Thumb piece on the end of a flat steel latch spring, at the front of a server power module. Datum: the spring's shoulder, middle of its width, on its outboard face; x outboard, y forward, z up, in mm.
- The spring's end is a tang 7 wide and 1 thick, reaching y 7.5. Its lower edge has a barb 0.4 high, steep at y 3.5 and sloping out to y 6.5.
- The piece goes on by hand from the front, without tools, and stays on.
- The thumb pushes it inboard with up to 30 N.
- Room: front panel 3 behind the shoulder; case side at x 6; case top at z 7.5; nothing beyond y 22.
- Flame class V0, in air that may pass 60 °C.
- 20,000 a year.

A thumb wants a rounded block, and the fit on the tang needs small, repeatable sizes, so the knob is injection moulded in PC-ABS V0. It is 14 high, which leaves 0.5 to the case top, 11 wide and 19.5 long, and it stays 3 mm inside the case's side.

A solid block would sink and cool slowly, so it is hollow from the mouth, with 2 mm walls and half a degree of draft. Inside, two ribs hold the tang's edges in a socket 7.1 x 1.1, which is 0.05 of play on each side. The ribs run the hollow's whole depth, so that the core can draw, and they fill its outboard corners. If the socket ended with the tang, the plastic past it would be nearly 4 mm thick there, twice the wall, and would sink. So the socket runs on to y 12, which brings this down to a little over 3 mm. That is still half as thick again as the wall, and a slight sink may show.

A window in the lower wall takes the barb. The barb's slope lets the knob slide on, and its steep side then holds against the window's edge. The window needs a side core. So does the shallow dimple on top, 0.9 deep, which still leaves 1.1 mm of wall.

With its barb the tang is 7.4 high and the socket is 7.1, so 0.3 mm must give. With a plain lower wall the knob would not go on by hand: under the barb the rib and wall would be one solid 3.2 mm. To spread the whole knob would take a push of roughly 100 N, and the steel might plough away the edge that should hold it. So two slits 0.8 wide free a tongue in the lower wall: at x -3.8 to -3 and x -0.2 to 0.6, from the mouth to y 12, and from z -3.55 down through the wall. The second slit opens into the socket over 0.25 mm, so that no film of plastic ties the tongue to the rib, and 0.8 mm of the barb's thickness still bears on the tongue. As the socket is as long as the slits, the tongue gives 0.3 mm at a push of about 30 N. Its root stretches by about 2.5 % for that moment, which PC-ABS bears once but not often. The window's side core forms the slits too.

The part in FreeCAD (millimetres).

```python
"""Latch knob."""

from math import radians, tan

import FreeCAD as App
import Part
from FreeCAD import Vector

LEAF_T = 1
LEAF_END = 163
KNOB_Y, KNOB_W, KNOB_OUT, KNOB_H, KNOB_L, KNOB_SHOULDER, KNOB_ROUND, KNOB_EDGE = 155.5, 11, 3, 14, 19.5, 10, 5, 2.5
KNOB_WALL, KNOB_RIB, KNOB_PLAY, DRAFT = 2, 1, 0.05, 0.5
DIMPLE = (-3.3, 5.5)
DIMPLE_R = 4.5
DIMPLE_DEPTH = 0.9
TANG_W = 7
BARB_Y = 3.5
BARB_L = 3
SOCKET_L = LEAF_END - KNOB_Y + 4.5  # it runs on past the tang, to thin the ribs and free the tongue
SLIT_W, SLITS = 0.8, (-3.85, -0.25)  # width, and x of each slit's inboard side


def drafted_block(origin, width, height, length, rotation=App.Rotation()):
    """A rectangular block that widens by the draft along its length."""
    grow = 2 * abs(length) * tan(radians(DRAFT))
    ends = []
    for w, h, z in ((width, height, 0), (width + grow, height + grow, length)):
        corners = [(-w / 2, -h / 2), (w / 2, -h / 2), (w / 2, h / 2), (-w / 2, h / 2), (-w / 2, -h / 2)]
        ends.append(Part.makePolygon([Vector(x, y, z) for x, y in corners]))
    solid = Part.makeLoft(ends, True, True)
    solid.Placement = App.Placement(origin, rotation)
    return solid


def thumb_shape(inset):
    """The knob's outside, or its hollow: x = 0 is the socket's outboard face, 0.05 outboard of the brief's datum."""
    left, right, tip = KNOB_OUT - KNOB_W + inset, KNOB_OUT - inset, KNOB_L - 1.25 * inset
    half, slope = KNOB_H / 2 - inset, tan(radians(DRAFT))
    sides = [(0, -half), (KNOB_L, KNOB_L * slope - half), (KNOB_L, half - KNOB_L * slope), (0, half), (0, -half)]
    sides = Part.Face(Part.makePolygon([Vector(-KNOB_W, y, z) for y, z in sides]))
    sides = sides.extrude(Vector(2 * KNOB_W, 0, 0))

    heel, toe = Vector(left, 0, -half), Vector(right, 0, -half)
    shoulder = Vector(right - KNOB_SHOULDER * slope, KNOB_SHOULDER, -half)
    nose = Vector(left + tip * slope, tip, -half)
    # the arc leaves the shoulder tangent to the outboard side
    chord = nose - shoulder
    turn = (shoulder - toe).getAngle(chord)
    middle = (shoulder + nose) * 0.5 + Vector(chord.y, -chord.x, 0) * (tan(turn / 2) / 2)
    arc = Part.Arc(shoulder, middle, nose).toShape()
    profile = Part.Wire(Part.makePolygon([nose, heel, toe, shoulder]).Edges + [arc])
    shape = Part.Face(profile).extrude(Vector(0, 0, 2 * half)).common(sides)

    centres = [(e, e.CenterOfMass) for e in shape.Edges]
    edges = [e for e, c in centres if abs(c.z) > 1 and c.y > 1 and c.x > left + 1]
    shape = shape.makeFillet(KNOB_ROUND - inset, edges)
    inboard = min(shape.Faces, key=lambda f: f.CenterOfMass.x)
    return shape.makeFillet(KNOB_EDGE - inset, [e for e in inboard.Edges if e.CenterOfMass.y > 1])


def knob_hollow():
    slot = LEAF_T + 2 * KNOB_PLAY
    hollow = thumb_shape(KNOB_WALL)
    along_y = App.Rotation(Vector(1, 1, 1), -120)  # width along z, height along x
    for way in (-1, 1):  # two ribs hold the tang's edges
        origin = Vector(-slot - KNOB_RIB + KNOB_W / 2, 0, way * (TANG_W / 2 + KNOB_RIB))
        hollow = hollow.cut(drafted_block(origin, 4 * KNOB_RIB, KNOB_W, KNOB_L, along_y))
    socket = Part.makeBox(slot, SOCKET_L, TANG_W + 2 * KNOB_PLAY, Vector(-slot, 0, -TANG_W / 2 - KNOB_PLAY))
    return hollow.fuse(socket).removeSplitter()


def knob_dimple():
    centre = Vector(*DIMPLE, KNOB_H / 2 - DIMPLE_DEPTH + DIMPLE_R)
    return Part.makeSphere(DIMPLE_R, centre, Vector(0, 1, 0))


def knob_window():
    origin = Vector(-LEAF_T / 2 - KNOB_PLAY, BARB_Y + BARB_L / 2, -TANG_W / 2 - KNOB_PLAY)
    return drafted_block(origin, LEAF_T + 2 * KNOB_PLAY, BARB_L + 2 * KNOB_PLAY, -KNOB_H)


def knob_slit(x):
    """One side of the tongue that gives way to the barb. The cut starts 1 mm behind the mouth, to open it cleanly."""
    origin = Vector(x + SLIT_W / 2, (SOCKET_L - 1) / 2, -TANG_W / 2 - KNOB_PLAY)
    return drafted_block(origin, SLIT_W, SOCKET_L + 1, -KNOB_H)


result = thumb_shape(0)
for tool in (knob_hollow(), knob_dimple(), knob_window(), knob_slit(SLITS[0]), knob_slit(SLITS[1])):
    result = result.cut(tool)
result = result.removeSplitter()
Part.show(result)
```
